Where the rod of a small air cylinder leaves its collar, air must stay in without the rod sticking.

- Rod: 9.95 mm, ground, sliding both ways at up to 500 mm/s.
- Groove: 14 mm in diameter and 3.2 mm long. Its inner wall closes to the 10 mm rod guide. Its outer wall is open to 11.2 mm, and the seal goes in through that opening.
- Pressure: 0.5 to 10 bar, always from the inner side.
- Friction: at 0.5 bar the cylinder pulls with only 11.8 N, which must also move the piston seal.
- Filtered, unlubricated air; grease packed in once; −10 to 60 °C.
- Yearly need: 20,000.

Pressure comes from one side only, so a U-cup fits. Its lips touch lightly at 0.5 bar and are pressed harder as the pressure rises. An O-ring would need its full squeeze, and its friction, all the time.

It is moulded in nitrile of 70 Shore A, which suits grease and this temperature range. The free lips measure 9.4 mm inside and 14.6 mm outside, so each side presses 0.28 mm onto the rod and 0.3 mm onto the groove. Their ends are bevelled back 0.4 mm, which keeps the mould's flash at the end face away from both sealing edges.

The hollow is 1.6 mm deep and leaves a solid 1.2 mm heel. The heel is 13.9 mm across and overlaps the 11.2 mm opening by 1.35 mm all round, so pressure cannot push it out. A length of 2.8 mm leaves 0.4 mm of play in the groove.

The model, in FreeCAD:

```python
"""Rod seal. A U-cup; its back-bevelled lips end on z = 0 and face the pressure."""

import FreeCAD as App
import Part
from FreeCAD import Vector

ROD_D = 10
EDGE_BREAK = 0.2
SEAL_GROOVE_D = 14
CUP_L, CUP_DEPTH, CUP_ROOT_W = 2.8, 1.6, 0.4  # rod seal
CUP_LIP_T, CUP_FLARE, CUP_HEEL_PLAY = 0.8, 0.3, 0.05
CUP_BEVEL_L = 0.4  # sets each sealing edge back from the mould's parting

inner, outer = ROD_D / 2, SEAL_GROOVE_D / 2
middle = (inner + outer) / 2
half = [
    Vector(middle + CUP_ROOT_W / 2, 0, CUP_DEPTH),
    Vector(outer + CUP_FLARE - CUP_LIP_T, 0, 0),
    Vector(outer, 0, 0),
    Vector(outer + CUP_FLARE, 0, CUP_BEVEL_L),
    Vector(outer - CUP_HEEL_PLAY, 0, CUP_DEPTH),
    Vector(outer - CUP_HEEL_PLAY, 0, CUP_L),
]
mirrored = [Vector(2 * middle - p.x, 0, p.z) for p in reversed(half)]
section = Part.Face(Part.makePolygon(half + mirrored + [half[0]]))
seal = section.revolve(Vector(0, 0, 0), Vector(0, 0, 1), 360)

heel_edges = [e for e in seal.Edges if e.BoundBox.ZMin > CUP_L - 0.01]
seal = seal.makeFillet(EDGE_BREAK, heel_edges)

result = seal
Part.show(result)
```
